- Sits under a quadcopter's floor plate, round an M3 button-head screw that enters from below. The craft also lands on it.
- The screw head is 5.7 mm across and 1.65 mm high, and must not touch the ground.
- The plate above is a laminate that crushes easily under a small head.
- Nearby bolt ends hang 2.8 mm below the plate and must stay off a flat floor.
- A bad landing can put 100 N on this one piece.
- Grass, grit and damp.
- 8,000 a year.

A foot, a washer and a head guard fit in one small turned piece. I make it from 6061-T6 bar and anodise it against the damp.

Height is 3.5 mm. A 3 mm foot would keep the 2.8 mm bolt ends off the floor by only 0.2 mm. That is too little: the bolts are M3 x 10, which may run 0.29 mm over length, so an end can hang 3.09 mm and touch. At 3.5 mm even that end stays 0.41 mm clear. The base is 9 mm across with a 3.2 mm bore. It presses on 56 mm² of laminate, where the bare screw head would press on about 17.

From below, a 6 mm recess goes 2.5 mm deep and leaves a 1 mm floor for the screw to clamp. The head sits 0.85 mm inside the rim. Below that floor the outside tapers from 9 to 7.4 mm, so the foot slides over an edge more easily than a square shoulder would. The rim that touches the ground has 14.7 mm², so 100 N gives only 7 MPa.

The part in FreeCAD (millimetres):

```python
"""Cone washer. Spreads an M3 screw's load and shields its head; the craft lands on these.

Drawn upside down: z = 0 is the face against the plate, and the rim at the top meets the ground.
"""

import FreeCAD as App
import Part
from FreeCAD import Vector

CONE_H = 3.5  # the longest M3 x 10 bolt ends nearby hang 3.09
M3_CLEAR = 3.2
CONE_D, CONE_TIP_D, CONE_SEAT_D, CONE_FLOOR = 9, 7.4, 6, 1

base = Part.makeCylinder(CONE_D / 2, CONE_FLOOR)
cone = Part.makeCone(CONE_D / 2, CONE_TIP_D / 2, CONE_H - CONE_FLOOR, Vector(0, 0, CONE_FLOOR))
seat = Part.makeCylinder(CONE_SEAT_D / 2, CONE_H, Vector(0, 0, CONE_FLOOR))
bore = Part.makeCylinder(M3_CLEAR / 2, CONE_H + 2, Vector(0, 0, -1))

washer = base.fuse(cone).cut(seat).cut(bore).removeSplitter()

result = washer
Part.show(result)
```
